- Job: finish the front edge of an instrument's steel floor, and give the front column a level footing. 800 are needed a year.
- Datum: right front corner, on the bench; x to the left is negative, y runs back, z up.
- Floor plate: z 15 to 16.5, front edge at y 4, left end at x -325. From y 26 back, a side flange takes it out to x -328, where this part ends too.
- Two M4 x 6 screws come up through the floor at x -280 and -190, y 13, and hold this part.
- The front column stands on it from x -125 to 0, its foot at z 21.5. Two M4 x 12 screws reach the column from below the floor at x -119 and -15.5, y 13.
- A rounded corner piece takes over at x -6.
- A tray slides across at z 22.5 and must not touch.
- It is wiped with solvents and seen from the front.

The section stays the same over the whole width, so this is an extruded angle in 6063-T6, sawn to 322 mm, drilled and anodised.

Its shelf is 5 mm thick and fills the height from the floor at 16.5 to the column's foot at 21.5. That leaves 1 mm under the tray. The shelf is 24 mm deep, which puts the screws at y 13 near its middle.

A 3 mm lip hangs down in front to z 4. It hides the cut edge of the steel with a 1 mm gap behind it, and stays clear of the bench.

The two holding screws reach 4.5 mm into tapped M4 holes, so they do not come out under the tray. The column's screws pass through 4.5 mm clearance holes and clamp the shelf between floor and column. The upper front edge has a 1 mm chamfer.

CAD program (FreeCAD, mm):

```python
"""Trim."""

import FreeCAD as App
import Part
from FreeCAD import Vector

T = 1.5  # sheet thickness
BASE_W = 328
TOWER_W = 125
BASE_Z = 15
TRIM_Z = 21.5
FLOOR_Z = BASE_Z + T
WALL_X = -TOWER_W + T
FRONT_RIBS = (WALL_X + 4.5, -15.5)
M4_CLEAR = 4.5

M4X6 = [Vector(x, 13, BASE_Z) for x in (-280, -190)]
M4X12 = [Vector(x, 13, BASE_Z) for x in FRONT_RIBS]


def bores(places, d, depth):
    return [Part.makeCylinder(d / 2, depth, p) for p in places]


TRIM_SECTION = [(0, 4), (3, 4), (3, FLOOR_Z), (24, FLOOR_Z), (24, TRIM_Z), (1, TRIM_Z), (0, TRIM_Z - 1)]
TRIM_END_X = -6

points = [Vector(-BASE_W, y, z) for y, z in TRIM_SECTION]
section = Part.Face(Part.makePolygon(points + points[:1]))
part = section.extrude(Vector(BASE_W + TRIM_END_X, 0, 0))
part = part.cut(bores(M4X6, 4, 8) + bores(M4X12, M4_CLEAR, 8))

result = part
Part.show(result)
```
